Needed: 6,000 small pinions a year for a hobby servo. Each takes the drive from a wheel on its own axis and passes it to the next gear. Heights are from the tower's top.

- Turns freely on a fixed, hardened 2 mm pin.
- Carries a steel wheel 1.8 mm thick with a 3.2 mm bore, underside at 0.1 mm. The two must turn as one at 0.15 N m.
- Drives a 35-tooth wheel at 3.5:1: module 0.4, 20° pressure angle, profile shift −0.4, 9 mm between centres, teeth from 2.2 to 4.5 mm.
- A fixed boss lies above at 4.8 mm.
- About 720 rpm free; stalls for up to 2 s. Greased.

The ratio sets ten teeth. Unshifted, so few would be undercut; a shift of +0.4 nearly cures that and matches the wheel. Tips shortened to 0.9 module keep a land.

The tooth force is 0.15 / 0.002 = 75 N on a 2.3 mm mesh, roughly 250 MPa. I use 42CrMo4, hardened after cutting.

The piece is 4.6 mm long in a 4.8 mm gap. Its lower 1.8 mm is a knurled seat, 3.25 mm over the knurl, which presses into the wheel. The teeth's root is 3.3 mm across, just above the seat's size, so the hob runs clear over the seat and the teeth form a shoulder against the wheel.

The bore is reamed to 2.03 mm, for 0.03 mm of running play. Only about 0.6 mm of wall remains round it at the seat, so the press must stay light.

The part in build123d (millimetres):

```python
"""Second pinion. z = 0 is its underside, 0.1 mm above the tower's top."""

import math
from build123d import *

STAGES = [(0.3, 9, 51, 0.5), (0.3, 12, 48, 0.4), (0.4, 10, 35, 0.4), (0.4, 13, 43, 0.6)]
PRESSURE_ANGLE, ADDENDUM, BACKLASH = 20, 0.9, 0.025  # short tips keep a land on the pinions; the backlash comes off each tooth
GEARS = {1: (26.3, 1.2, 5.4), 2: (29.7, 1.8, 4.6), 3: (31.8, 2.3, 5.8)}
SEATS, KNURL_PRESS = {1: 3, 2: 3.2}, 0.05  # the wheels' bores, and how far the pinions' knurls stand over them
PIN_BORE = 2.03
EDGE = 0.15


def teeth(module, count, shift, z, radius=0):
    """Involute teeth, one of them on +x, with that radius in their roots."""
    a, pitch = math.radians(PRESSURE_ANGLE), module * count / 2
    base, tip, root = pitch * math.cos(a), pitch + module * (ADDENDUM + shift), pitch - module * (1.25 - shift)
    involute = lambda t: math.tan(t) - t
    half = lambda r: (math.pi / 2 + 2 * shift * math.tan(a) - BACKLASH / module) / count + involute(a) - involute(math.acos(min(base / r, 1)))
    at = lambda r, t: (r * math.cos(t), r * math.sin(t), z)
    foot, step, edges = math.sqrt(root * (root + 2 * radius)) if radius else max(base, root), 2 * math.pi / count, []
    heel = half(foot) + math.asin(radius / (root + radius))  # where the root circle begins
    for t in (k * step for k in range(count)):
        for side in (-1, 1):
            edges.append(Edge.make_three_point_arc(*(at(r, t + side * half(r)) for r in (foot, (foot + tip) / 2, tip))))
            if radius:
                edges.append(Edge.make_tangent_arc(at(root, t + side * heel), Vector(0, -side).rotate(Axis.Z, math.degrees(t + side * heel)), at(foot, t + side * half(foot))))
            elif root < base:
                edges.append(Edge.make_line(at(root, t + side * half(root)), at(base, t + side * half(root))))
        edges.append(Edge.make_three_point_arc(at(tip, t - half(tip)), at(tip, t), at(tip, t + half(tip))))
        edges.append(Edge.make_three_point_arc(at(root, t + heel), at(root, t + step / 2), at(root, t + step - heel)))
    return Face(Wire(edges))


def pinion_of(stage):
    module, count, _, shift = STAGES[stage]
    return module, count, shift


def discs(d, z, *centres, way=1):
    """Circles of one size at that height, for bosses and holes."""
    return [Face(Wire.make_circle(d / 2, Plane((x, y, z), (1, 0, 0), (0, 0, way)))) for x, y in centres or [(0, 0)]]


n = 2

_, face, length = GEARS[n]
with BuildPart() as gear:
    extrude(discs(SEATS[n] + KNURL_PRESS, 0), face)
    chamfer(gear.faces().sort_by(Axis.Z)[0].edges(), EDGE)
    extrude(teeth(*pinion_of(n), face), length - face, dir=(0, 0, 1))
    extrude(discs(PIN_BORE, 0), length, mode=Mode.SUBTRACT)

result = gear.part
```
